Each of the three small tools in a multi-tool's tail is held open or shut by a spring of its own. Datum: the tool's pivot, x away from the handle.

- Held by two fixed 3.46 mm rivets, at (-26.3, 0) and (-22.1, -5.1).
- Presses up on the tool's tang: flats 4.7 mm below the pivot when open or shut, and a round of 5.2 mm in between.
- When open, a shoulder 1.5 mm high at x = 3.5 thrusts against the spring's end.
- The tool must hold firmly, yet open with at most 15 N on a fingernail 20 mm from the pivot.
- Layer 2.43 mm thick. A folded lever passes beneath, so stay above y = -7.2.
- It must not take a set; occasional oil, damp.
- 180,000 a year, three to a tool.

A flat leaf that hangs on one rivet and bends over the other needs no fixing of its own. I blank it wide from hard 301 strip, then mill the working face to gauge, because that face sets the preload. The sides are ground to 2.4 mm.

The eye has a 3.6 mm hole. From the knee the leaf tapers from about 2.3 mm to 1.4 mm high at the tip, which spreads the bending along it. The 1.4 mm end fits the shoulder's 1.5 mm.

Drawn free, the leaf stands 0.45 mm into the tang's flat at the pivot. The round adds 0.5 mm, so the greatest bend is 0.95 mm. I estimate 120 N and 930 MPa there, within what this strip springs back from; both figures, and the force at the nail, are still to be tested.

The model, in CadQuery:

```python
"""Back spring."""

from math import cos, radians, sin
import cadquery as cq

TOOL_T = 2.4
LOOSE = 0.1
RIVET_D = 3.5
RIVET_PLAY = 0.04
CAM_FLAT = 4.7
SHOULDER_X = 3.5
ANCHOR = (-26.3, 0)
FULCRUM = (-22.1, -5.1)
EYE_R = 3.3
SPRING_KNEE, SPRING_TIP_H, SPRING_NECK_L, SPRING_NECK_ANGLE, PRELOAD = (-16.2, -CAM_FLAT, 5), 1.4, 4.6, 45, 0.45


def polar(r, angle):
    return r * cos(radians(angle)), r * sin(radians(angle))


def step(point, length, angle):
    dx, dy = polar(length, angle)
    return point[0] + dx, point[1] + dy


def upright(point):
    """Selects the upright edge that stands at a corner of the outline."""
    return cq.selectors.NearestToPointSelector((point[0], point[1], 0))


SPRING_EYE = step(ANCHOR, (LOOSE + RIVET_PLAY) / 2, SPRING_NECK_ANGLE)  # it bears on its rivet as drawn
SPRING_FACE = [step(ANCHOR, EYE_R, SPRING_NECK_ANGLE), SPRING_KNEE, (SHOULDER_X, PRELOAD * (1 - SHOULDER_X / SPRING_KNEE[0]) - CAM_FLAT)]


def spring_leaf():
    """A tapered leaf that hangs on one rivet and bends over the next. Drawn free, it stands PRELOAD into the tang's flat."""
    seat = step(FULCRUM, (RIVET_D - RIVET_PLAY) / 2, SPRING_NECK_ANGLE)
    corners = [*SPRING_FACE, (*step(SPRING_FACE[-1], SPRING_TIP_H, -90), 0.4),
               (*step(seat, SPRING_NECK_L, SPRING_NECK_ANGLE - 90), 5), step(seat, SPRING_NECK_L, SPRING_NECK_ANGLE + 90), ANCHOR]
    leaf = cq.Workplane("XY").polyline([c[:2] for c in corners]).close().extrude(TOOL_T / 2, both=True)
    for corner in corners:
        if len(corner) > 2:
            leaf = leaf.edges("|Z").edges(upright(corner)).fillet(corner[2])
    eye = cq.Workplane("XY").moveTo(*ANCHOR).circle(EYE_R).extrude(TOOL_T / 2, both=True)
    return leaf.union(eye).edges("|Z").edges(upright(step(ANCHOR, EYE_R, -25))).fillet(0.8)


rivet_hole = cq.Workplane("XY").moveTo(*SPRING_EYE).circle((RIVET_D + LOOSE) / 2).extrude(TOOL_T, both=True)
spring = spring_leaf().cut(rivet_hole)

result = spring
```
